The sockets on our connector panel stick out 14 mm from its back face, toward the tool. The panel mounts in front of a 10 mm wall plate, and no socket may pass the plate's rear face, because that face bolts to the tool. Please design what goes between panel and plate.

From the panel's centre: the panel is 112 × 104 × 2, with M4 clearance holes at ±50 across and ±44 up. The plate has tapped M4 holes at the same places and an opening of 82 × 88 with R7 corners, all of which the sockets and plugs need. A gusset stands 64 to the right, an earth screw's washer begins 60 above, and the top of the machine's base plate lies 60 below.

Plugging in pushes with some tens of newtons. One per machine, 400 a year.

Mounted straight on the plate, the sockets would pass its rear face by 14 − 10 = 4 mm. A spacer 6 mm thick brings them 2 mm short of it.

I make it one closed frame rather than four loose spacers: there is one piece to hold during assembly, and it supports the panel all round when a plug is pulled out. Plugging in, from the tool's side, pushes the panel away from the frame; the four M4 screws take that, and some tens of newtons are little for them. The opening repeats the plate's 82 × 88 with R7. The outside is 118 × 110, 3 mm larger than the panel on every side and inside the room given. The four 4.5 mm holes have 6.75 mm of metal on either side across the frame's width.

It is a flat shape of constant thickness, so laser cutting from 6 mm 5052 sheet makes it in one step. The sheet's own faces are good enough to seat on. Anodising finishes it.

The model, in CadQuery:

```python
"""Panel frame."""

import cadquery as cq

SIDES = (-1, 1)
CLEAR = {3: 3.4, 4: 4.5, 5: 5.5, 6: 6.6, 8: 9}  # ISO 273 medium
CORNER_R = 3  # the panel's corner radius, and the frame's margin round the panel
SOCKET_PANEL = (112, 104)
SOCKET_WINDOW = (82, 88, 7)
SOCKET_SINK = 6
SOCKET_SCREWS = [(a * 50, b * 44) for a in SIDES for b in SIDES]


def make_panel_frame():
    width, height = SOCKET_PANEL
    window_width, window_height, window_r = SOCKET_WINDOW

    window = (
        cq.Workplane("XY")
        .rect(window_width, window_height)
        .extrude(SOCKET_SINK)
        .edges("|Z")
        .fillet(window_r)
    )
    screws = (
        cq.Workplane("XY")
        .pushPoints(SOCKET_SCREWS)
        .circle(CLEAR[4] / 2)
        .extrude(SOCKET_SINK)
    )
    return (
        cq.Workplane("XY")
        .rect(width + 2 * CORNER_R, height + 2 * CORNER_R)
        .extrude(SOCKET_SINK)
        .edges("|Z")
        .fillet(2 * CORNER_R)
        .cut(window)
        .cut(screws)
    )


result = make_panel_frame()
```
